- The white outer skin of a robot's tower, over its front and both sides. It slides on from the front.
- Datum: the floor under the drive axle's middle.
- Foot: it continues a collar that ends 241 mm up, 509 mm wide, front 456 mm ahead, with sides leaning in 2.5°.
- Inside: a frame 370 mm wide, topped at 985 mm height by a plate 432 mm wide. A plate 434 mm ahead carries the shell by bosses 19 mm long, at 125 mm to each side, 290 and 715 up.
- Back: a panel closes the tower 233 mm ahead of the axle. From 895 mm height it slopes out, and ends under the head at 982 mm, 162 mm ahead. Its line runs on to 152 mm ahead at 995 mm.
- Top: the head rises out of the shell at 1,032 mm.
- A gloss black panel lies behind the front from 738 to 984 mm up, 348 mm wide at its foot and 326 at its top. Most of it must show, with an edge left for bonding.
- Leaning people and knocks from cases; the frame takes the real loads. Fifty a year.

Taking front and sides in one piece leaves no seam at the tower's front corners, but makes a deep part: about 300 mm of draw at the head. Vacuum-formed ABS does it, formed face up, and the wall comes out at 2.8 mm. The sides open rearward by 1.2° each, which frees the shell from its tool and lets it slide over the frame. The front corners have an 80 mm radius, so the sheet isn't stretched thin there.

The foot stops 0.5 mm above the collar. The front's inner face lies 453 mm ahead, just where the 19 mm bosses meet it. Both rear edges are routed to the back panel's line, with its bends rounded to 40 mm.

The opening for the black panel is a U, 292 mm wide above its round foot. That foot is 753 mm up, so 15 mm of panel is left behind it for the bond, and the U runs out through the top edge. Below it is a shallow groove, 320 x 58 mm.

The part in CadQuery (millimetres):

```python
"""Front shell."""

import math
import cadquery as cq

FRONT_WALL = 2.8  # the deep front shell draws thinner
LEAN = 2.5  # degrees by which the tower's sides lean in toward the top, as the collar's do
SLOPE = math.tan(math.radians(LEAN))
SHELL_GAP = 0.5
BASE_W = 540
BODY_W = 514
BODY_Z = 185
COLLAR_Z = 241
TOWER_FRONT, TOWER_REAR, TOWER_R, TOWER_TOP = -456, -233, 80, 1032
TOWER_DRAFT, TOWER_FLUSH_Y = 1.2, -305  # the tower's sides open rearward, and are flush with the collar here
HEAD_REAR, OVERHANG_Z, OVERHANG_TOP, OVERHANG_R = -152, 895, 995, 40
BIB_Z, BIB_R, BIB_HALF, BIB_LEAN, BIB_FLARE_R = 753, 130, 146, 2, 66
GROOVE_Z, GROOVE_L, GROOVE_H, GROOVE_DEPTH, GROOVE_DRAFT, GROOVE_RIM_R, GROOVE_FLOOR_R = 659, 320, 58, 17, 20, 7, 10


def tower_side(hand):
    """The outer face of the tower's side; hand is +1 on the robot's left."""
    draft = math.tan(math.radians(TOWER_DRAFT))
    return cq.Plane(
        origin=(hand * BODY_W / 2, TOWER_FLUSH_Y, BODY_Z),
        xDir=(draft, hand, 0),
        normal=(hand, -draft, SLOPE),
    )


def tower_body(inset, z0, z1, rear):
    """The tower's form between two heights, from its front back to y = rear."""
    body = cq.Workplane("XY", origin=(0, TOWER_FRONT + inset, z0)).box(
        BASE_W, rear - TOWER_FRONT - inset, z1 - z0, centered=(True, False, False)
    )
    for hand in (1, -1):
        outside = (
            cq.Workplane(tower_side(hand))
            .workplane(offset=-inset)
            .rect(4 * BASE_W, 4 * BASE_W)
            .extrude(BASE_W)
        )
        body = body.cut(outside)
    return body.faces("<Y").edges("not |X").fillet(TOWER_R - inset)


def grooved_tower(inset, z0, z1, rear):
    mouth = GROOVE_H + 2 * inset * math.tan(math.radians(45 - GROOVE_DRAFT / 2))
    groove = (
        cq.Workplane("ZX", origin=(0, TOWER_FRONT + inset, GROOVE_Z))
        .slot2D(GROOVE_L - GROOVE_H + mouth, mouth, 90)
        .extrude(GROOVE_DEPTH, taper=GROOVE_DRAFT)
    )

    def ring(y):
        return lambda e: (
            abs(e.Center().y - y) < 0.01
            and abs(e.Center().z - GROOVE_Z) < GROOVE_H
            and abs(e.Center().x) < GROOVE_L / 2 + inset
            and e.Length() < GROOVE_L
        )

    return (
        tower_body(inset, z0, z1, rear)
        .cut(groove)
        .edges()
        .filter(ring(TOWER_FRONT + inset + GROOVE_DEPTH))
        .fillet(GROOVE_FLOOR_R + inset)
        .edges()
        .filter(ring(TOWER_FRONT + inset))
        .fillet(GROOVE_RIM_R - inset)
    )


def bib_outline():
    """The U-shaped opening in (x, z), flaring into the shell's top edge."""
    top = TOWER_TOP + 2
    half = BIB_HALF + (top - BIB_Z - BIB_R) * math.tan(math.radians(BIB_LEAN))
    foot = BIB_HALF - BIB_R * math.tan(math.radians(BIB_LEAN))
    points = [
        (foot, BIB_Z),
        (half, top),
        (half + 70, top),
        (half + 70, top + 10),
        (-half - 70, top + 10),
        (-half - 70, top),
        (-half, top),
        (-foot, BIB_Z),
        (foot, BIB_Z),
    ]
    return (
        cq.Sketch()
        .polygon(points)
        .vertices("<Y")
        .fillet(BIB_R)
        .reset()
        .vertices(cq.selectors.BoxSelector((-half - 1, top - 1, -1), (half + 1, top + 1, 1)))
        .fillet(BIB_FLARE_R)
        .reset()
    )


def behind_tower():
    """All that lies behind the tower's back, in (y, z): upright, then out under the head."""
    low, high = (TOWER_REAR, OVERHANG_Z), (HEAD_REAR, OVERHANG_TOP)
    points = [
        (low[0], COLLAR_Z - 10),
        (HEAD_REAR + 20, COLLAR_Z - 10),
        (HEAD_REAR + 20, TOWER_TOP + 10),
        (high[0], TOWER_TOP + 10),
        high,
        low,
        (low[0], COLLAR_Z - 10),
    ]
    return (
        cq.Sketch()
        .polygon(points)
        .vertices(cq.selectors.BoxSelector((low[0] - 1, low[1] - 1, -1), (high[0] + 1, high[1] + 1, 1)))
        .fillet(OVERHANG_R)
        .reset()
    )


foot = COLLAR_Z + SHELL_GAP
bib = cq.Workplane("XZ", origin=(0, TOWER_FRONT - 1, 0)).placeSketch(bib_outline()).extrude(-TOWER_R)
behind = cq.Workplane("YZ").placeSketch(behind_tower()).extrude(BODY_W, both=True)
shell = (
    grooved_tower(0, foot, TOWER_TOP, HEAD_REAR + 5)
    .cut(grooved_tower(FRONT_WALL, foot - 5, TOWER_TOP + 5, HEAD_REAR + 10))
    .cut(bib)
    .cut(behind)
)

result = shell
```
